Inside an outdoor air-conditioner this wall parts the rain-wet fan bay, on the left, from the compressor's bay. Coordinates in mm: x right from the middle, y back from the front, z up.

- The wall's right face is at x = 170, from the front panel (inner face y = 0.8) to the coil's end plate (front face y = 245.6).
- The end plate takes M4 screws at x = 185, z = 120 and 440.
- It stands on the floor at z = 19, on M5 studs at x = 157, y = 80 and 200. The floor pan's front rim reaches up to z = 42.
- An electrical box of up to 3 kg rests on it at z = 503, screwed at x = 182, y = 25 and 228.
- On the right it carries a 0.7 kg reactor, M4 at y = 60, z = 332 and 408, and two M4 earth screws at y = 130, z = 420 and 440.
- Damp air; 200,000 a year.

The wall screens off water, props up the box and carries earth current, so bare galvanised steel suits it: it resists damp, and earth terminals touch metal. I punch and bend it from 0.8 mm DX51D in a progressive die.

Every edge is turned, which stiffens the thin sheet and makes the fixings. The foot turns left onto the studs. The top turns right under the box, and the rear edge turns right against the end plate. A 10 mm flange at the front ends about 3 mm short of the front panel, so the two do not rattle. Front and rear flanges start at z = 46, above the pan's rim.

The reactor's and box's screws form their threads in drawn collars, 1.8 mm deep in all, since plain 0.8 mm sheet would give an M4 screw barely one turn. The earth screws get the same collars, tapped M4.

The part in CadQuery (millimetres):

```python
"""Partition."""

import cadquery as cq

D = 290
T = 0.8
PAN_T = 1
COLLAR_H = 1  # of a drawn screw hole
PAN_Z = 18
FLOOR = PAN_Z + PAN_T
ABOVE_PAN = 46
BACK = D - T
MID_Z = (120, 440)  # screw rows
COIL_Y = 267
PARTITION_X = 170
PLATE_HALF, PLATE_FLANGE, PLATE_SCREW = BACK - T - COIL_Y, 24, 15
PLATE_FRONT, PLATE_SCREW_X = COIL_Y - PLATE_HALF, PARTITION_X + PLATE_SCREW
BOX_Z = 503
BOND_Y = 130
BOND_Z = (420, 440)
REACTOR_Y, REACTOR_Z, REACTOR_PITCH = 60, 370, 76
SCREW_L = 10
PILOT = 3.6
CLEAR = 5
M4 = 4
M5_CLEAR = 6


def pair(middle, pitch):
    return middle - pitch / 2, middle + pitch / 2


def holes(plane, origin, points, d):
    """Cutters for screw and stud holes, which run from this plane down (XY), left (YZ) or toward the front (XZ)."""
    depth = SCREW_L if plane == "XZ" else -SCREW_L
    return cq.Workplane(plane, origin=origin).pushPoints(points).circle(d / 2).extrude(depth)


def drawn_holes(sheet, plane, face, far, points, d):
    """Holes for these screws to hold in, each with a collar on the side away from the seat."""
    collars = cq.Workplane(plane, origin=far).pushPoints(points).circle((d + T) / 2).extrude(-COLLAR_H)
    return sheet.union(collars).cut(holes(plane, face, points, d))


x, y = PARTITION_X - T / 2, PLATE_FRONT - T / 2
left, right = x - T / 2, x + T / 2  # faces of the wall
front = 4 - T / 2

# Wall with its front and rear flanges
wall = (
    cq.Workplane("XY", origin=(0, 0, ABOVE_PAN))
    .moveTo(x + 10, front)
    .lineTo(left + 2 * T, front)
    .tangentArcPoint((-2 * T, 2 * T))
    .lineTo(left, PLATE_FRONT - 2 * T)
    .tangentArcPoint((2 * T, 2 * T))
    .lineTo(x + PLATE_FLANGE, PLATE_FRONT)
    .lineTo(x + PLATE_FLANGE, PLATE_FRONT - T)
    .lineTo(right + T, PLATE_FRONT - T)
    .tangentArcPoint((-T, -T))
    .lineTo(right, front + 2 * T)
    .tangentArcPoint((T, -T))
    .lineTo(x + 10, front + T)
    .close()
    .extrude(BOX_Z - 4 - ABOVE_PAN)
)

# Wall with its bottom and top flanges
upright = (
    cq.Workplane("XZ", origin=(0, y - 3, 0))
    .moveTo(x - 22, FLOOR)
    .lineTo(right - 2 * T, FLOOR)
    .tangentArcPoint((2 * T, 2 * T))
    .lineTo(right, BOX_Z - 2 * T)
    .tangentArcPoint((T, T))
    .lineTo(x + 21, BOX_Z - T)
    .lineTo(x + 21, BOX_Z)
    .lineTo(left + 2 * T, BOX_Z)
    .tangentArcPoint((-2 * T, -2 * T))
    .lineTo(left, FLOOR + 2 * T)
    .tangentArcPoint((-T, -T))
    .lineTo(x - 22, FLOOR + T)
    .close()
    .extrude(y - 3 - 7)
)
wall = wall.union(upright)

# Clearance holes for the pan's studs and the coil's screws
wall = wall.cut(holes("XY", (0, 0, FLOOR + T), [(PARTITION_X - 13, v) for v in (80, 200)], M5_CLEAR))
wall = wall.cut(holes("XZ", (0, PLATE_FRONT + T, 0), [(PLATE_SCREW_X, z) for z in MID_Z], CLEAR))

# Drawn holes for the reactor, the box and the bond
reactor = [(REACTOR_Y, z) for z in pair(REACTOR_Z, REACTOR_PITCH)]
box = [(PARTITION_X + 12, v) for v in (25, 228)]
bond = [(BOND_Y, z) for z in BOND_Z]
wall = drawn_holes(wall, "YZ", (right, 0, 0), (left, 0, 0), reactor, PILOT)
wall = drawn_holes(wall, "XY", (0, 0, BOX_Z), (0, 0, BOX_Z - T), box, PILOT)
wall = drawn_holes(wall, "YZ", (right, 0, 0), (left, 0, 0), bond, M4)

result = wall
```
